- A rock-gathering arm is driven by a crank at its middle; its tail slides to and fro over this roller, which steers it.
- Heights are from the deck's upper face.
- The tail: two parallel faces 130 mm apart, from 20 to 165 mm up. One or the other leans on the roller.
- Pin: 50 mm, upright, with a collar that ends 2 mm up and a washer from 91.5 mm.
- Bearings: two standard flanged bushes, 62 mm outside, 38 mm deep, flanges 6 mm thick.
- Side load: 34 kN if the arm jams.
- Rock, water and grit all round. A grease gun must reach the bearings, with nothing standing proud.
- Machines need two each: 60 a year.

The space on the pin is 89.5 mm. Two bush flanges take 12, so the roller is 77 mm high and keeps 0.5 mm of end play. It stands from 8 to 85 mm above the deck.

A diameter of 128 mm leaves 2 mm in the slot: the roller touches one face at a time and can roll. It is turned from 42CrMo4. It has some 62 mm of contact, but only 52 mm where the nipple's 10 mm seat comes round to the loaded face. There 34 kN gives a line pressure of 0.418 × √(34,000 × 206,000 / (52 × 64)) = 606 MPa.

The bore is 62 mm right through, which is simple to turn and leaves 33 mm of wall. Two 38 mm bushes leave a 1 mm gap in the middle. A radial hole at mid-height, with a seat for an M10 flush nipple, leads grease into that gap and out past both bushes.

The 3 mm chamfers keep the rims from chipping on stones.

CAD program (CadQuery, mm):

```python
"""Guide roller."""

import cadquery as cq

CORE = {4: 3.3, 6: 5, 8: 6.8, 10: 8.5, 12: 10.2, 16: 14, 20: 17.5}
SMALL_PIN = 50
BUSH_WALL = 6
BUSH_LONG = 38
NIPPLE = 10
GUIDE_D = 128
GUIDE_LOW, GUIDE_HIGH = 8, 2 * BUSH_LONG + 1


def make_guide_roller():
    # Its grease hole opens between the bushes
    wall = (GUIDE_D - SMALL_PIN) / 2 - BUSH_WALL
    nipple = cq.Workplane("YZ", origin=(GUIDE_D / 2 + 1, 0, GUIDE_LOW + GUIDE_HIGH / 2))
    return (
        cq.Workplane("XY", origin=(0, 0, GUIDE_LOW))
        .circle(GUIDE_D / 2)
        .circle(SMALL_PIN / 2 + BUSH_WALL)
        .extrude(GUIDE_HIGH)
        .edges("%CIRCLE")
        .chamfer(3)
        .copyWorkplane(nipple)
        .pushPoints([(0, 0)])
        .cboreHole(CORE[NIPPLE], NIPPLE, 14 + 1, depth=wall + 3 + 1)
    )


result = make_guide_roller()
```
